A water fitting has to come out of a fixed pipe run without anything turning but a loose nut, and this is the half of the joint that stays on the fitting. At one end it receives a male R 1½ taper thread, 16 mm engaged when tight. At the other it presses on a flat rubber gasket, 41 mm inside and 57 mm outside. The nut slips on from the threaded end: it has a 56.2 mm hole through a 5 mm lip, and beyond the lip its thread clears 67.8 mm. Pressure of 12 bar over the gasket pulls the joint apart with 3.1 kN, on top of the tightening load. The waterway is 38 mm and the water up to 75 °C. Two go into each product, so 10,000 a year.

Ten thousand a year pays for a forging die, so I hot forge it in CW617N brass with pockets from both ends, and turn it all over.

The body is 55.5 mm across, which passes the nut's hole and leaves 3.8 mm outside the thread's major diameter. The collar is 66 mm across and 5.5 mm thick. It clears the nut's thread by 0.9 mm a side and bears on the lip over about 940 mm², so the 3.1 kN makes little more than 3 MPa.

The socket has 19 mm of parallel thread for the 16 mm engagement, then 4 mm of run-out. A short taper leads on to the 38 mm bore. That leaves a flat end face from 38 to 66 mm, wider than the gasket on both sides. The whole piece is 33 mm long.

The model, in CadQuery:

```python
"""Union tail."""

import cadquery as cq

PIPE = 47.803
PIPE_CORE = 44.85
PIPE_DEEP = 19
PIPE_RUNOUT = 4
BORE = 38
TAIL_D = 55.5
TAIL_L = 33
COLLAR_D = 66
COLLAR_Z = 27.5


def spin(profile):
    """Revolves a profile of (radius, height) about the Z axis."""
    return cq.Workplane("XZ").polyline(profile).close().revolve(360, (0, 0, 0), (0, 1, 0))


def socket(face, way):
    """A female pipe thread and its run-out, from a face inward."""
    steps = [(PIPE / 2 + 0.5, 0), (PIPE / 2, 0.5), (PIPE / 2, PIPE_DEEP), (PIPE_CORE / 2, PIPE_DEEP), (PIPE_CORE / 2, PIPE_DEEP + PIPE_RUNOUT)]
    return [(r, face + way * depth) for r, depth in steps]


TAIL_OUT = [(TAIL_D / 2 - 1, 0), (TAIL_D / 2, 1), (TAIL_D / 2, COLLAR_Z), (COLLAR_D / 2, COLLAR_Z), (COLLAR_D / 2, TAIL_L)]
TAIL_IN = [*socket(0, 1), (BORE / 2, PIPE_DEEP + PIPE_RUNOUT + 2), (BORE / 2, TAIL_L)]

tail = spin(TAIL_OUT + TAIL_IN[::-1])

result = tail
```
